Along each side of an extending table's frame runs a member that holds the runner and is seen from outside. Heights here are from the frame's underside, lengths from mid-frame. Steel end plates, 20 mm high, meet its inner face at ±252.5 mm, with screw holes 32 and 52 mm either side of those centres at height 10. The runner, 900 mm long and 38 mm high, rests on steel at height 20; its back stands 4 mm further out than the plates. Its screw holes are at ±60, ±180, ±266 and ±406 mm, height 39. Wood screws 4 mm thick and 20 mm long are used throughout; they pass through 4 mm of steel at the end plates and 2.5 mm at the runner's back. Someone leaning on the table makes the runner lift with 430 N at one plate. The top slides past at height 61, and latches pass 27 mm outside the plates' faces. Yearly quantity: 3,000.

The rail is a straight strip with a show face, so it is 25 mm MDF, sawn to 905 × 58 mm, routed on both faces and lacquered. That leaves 3 mm under the sliding top and 2 mm beside the latches.

The inner face is rebated 4 mm deep for the runner's back. The rebate starts at height 19, 1 mm below the runner, so the runner bears on steel and not on the board's edge.

Eight 2.8 mm pilots for the runner go 22 mm in from the inner face and stop 3 mm short of the show face. Eight more, 17 mm deep, meet the end plates. The lifting force of 430 N spreads over the four screws of one plate, about 108 N each. The outer edges are rounded to 2 mm to hold lacquer.

CAD program (OpenSCAD, mm):

```openscad
// Long rail. Lying on its inner face.

$fn = 96;

BOARD_T = 25;
EDGE_R = 2;
RISER_X = 252.5;
RAIL_L = 905;
RAIL_H = 58;
TUBE_H = 20;
END_SCREWS = [-52, -32, 32, 52];
PILOT_D = 2.8;
PILOT_DEPTH = 17;
CHANNEL_SINK = 4;
SLIDE_H = 38;
SLIDE_SCREWS = [60, 180, 266, 406];  // each side of the middle
SIDES = [1, -1];

CHANNEL_SCREWS = [for (s = SIDES, x = SLIDE_SCREWS) s * x];
CHANNEL_PILOTS = [for (x = CHANNEL_SCREWS) [x, TUBE_H + SLIDE_H / 2]];
FRAME_PILOTS = [for (s = SIDES, x = END_SCREWS) [s * RISER_X + x, TUBE_H / 2]];
CHANNEL_PILOT = CHANNEL_SINK + PILOT_DEPTH + 1;
REBATE_Y = TUBE_H - 1;  // clear of the runner, which bears on steel at TUBE_H

EPS = 0.01;

module rebate() {
    translate([-RAIL_L / 2 - EPS, REBATE_Y, -EPS])
        cube([RAIL_L + 2 * EPS, RAIL_H, CHANNEL_SINK + EPS]);
}

// Board section standing on the x axis, its two top corners rounded
module section(width) {
    hull() {
        translate([-width / 2, 0])
            square([width, BOARD_T - EDGE_R]);
        for (s = SIDES)
            translate([s * (width / 2 - EDGE_R), BOARD_T - EDGE_R])
                circle(r = EDGE_R);
    }
}

// The rounded edges meet in a mitre at each corner
module board() {
    translate([0, RAIL_H / 2, 0])
        intersection() {
            rotate([90, 0, 0])
                linear_extrude(height = RAIL_H + 2 * EPS, center = true)
                    section(RAIL_L);
            rotate([90, 0, 90])
                linear_extrude(height = RAIL_L + 2 * EPS, center = true)
                    section(RAIL_H);
        }
}

module pilots(points, depth) {
    for (p = points)
        translate([p[0], p[1], -EPS])
            cylinder(d = PILOT_D, h = depth + EPS);
}

module rail() {
    difference() {
        board();
        rebate();
        pilots(CHANNEL_PILOTS, CHANNEL_PILOT);
        pilots(FRAME_PILOTS, PILOT_DEPTH);
    }
}

rail();
```
